Each locket lid carries two of these hinge barrels, so 20,000 a year. Along the hinge axis, measured from its middle, the other half's barrel fills the first 1.6 mm on each side and must turn without the lid sliding more than 0.1 mm in all. The lid's shoulders come to 0.75 mm from the axis and a support plate lies 0.8 mm below it; both get soldered to the barrel. The shoulders end in 45 degree edges whose line crosses the axis 5.4 mm from the middle, and the barrel should carry on that line. A 0.8 mm pin passes through, with a 0.9 mm knurl that must grip in one of the two. Forced open, the pair takes 48 N across the pin. Nickel is not allowed.

Drawn brass tube gives a barrel that only needs sawing and reaming. At 1.5 mm outside it touches the shoulders and leaves 0.05 mm to the plate for solder.

The bore is 0.85 mm. The pin's plain part slides in easily, and the 0.9 mm knurl is 0.05 mm oversize, so it grips. Both barrels get the same bore, so one part serves either side, turned over. The wall left is 0.325 mm.

The inner end is square and starts 1.64 mm from the hinge's middle. That is 0.04 mm clear of the other half's barrel, or 0.08 mm of sliding in all. The outer end is cut at 45 degrees through the point 5.4 mm out, longer on the lid's side, so it continues the shoulder's edge.

That makes 3.76 mm on the axis. The slant leaves at least 3 mm of bore all round, and half of the 48 N over 0.8 x 3 mm is only 10 MPa.

CAD program (CadQuery, mm):

```python
"""Outer knuckle."""

from math import cos, radians, sin
import cadquery as cq

TUBE_D = 1.5
BORE = 0.85
MIDDLE_LENGTH = 3.2
END_PLAY = 0.04  # a side, set by spacers in the jig
HINGE_LENGTH, SLANT = 10.8, 45  # between the slanted ends, on the axis
KNUCKLE_START = MIDDLE_LENGTH / 2 + END_PLAY

slanted_end = cq.Plane(
    origin=(0, HINGE_LENGTH / 2, 0),
    xDir=(0, 0, 1),
    normal=(sin(radians(SLANT)), cos(radians(SLANT)), 0),
)
waste = cq.Workplane(slanted_end).rect(HINGE_LENGTH, HINGE_LENGTH).extrude(HINGE_LENGTH)

knuckle = (
    cq.Workplane("XZ", origin=(0, KNUCKLE_START, 0))
    .circle(TUBE_D / 2)
    .circle(BORE / 2)
    .extrude(-HINGE_LENGTH / 2)
    .cut(waste)
)

result = knuckle
```
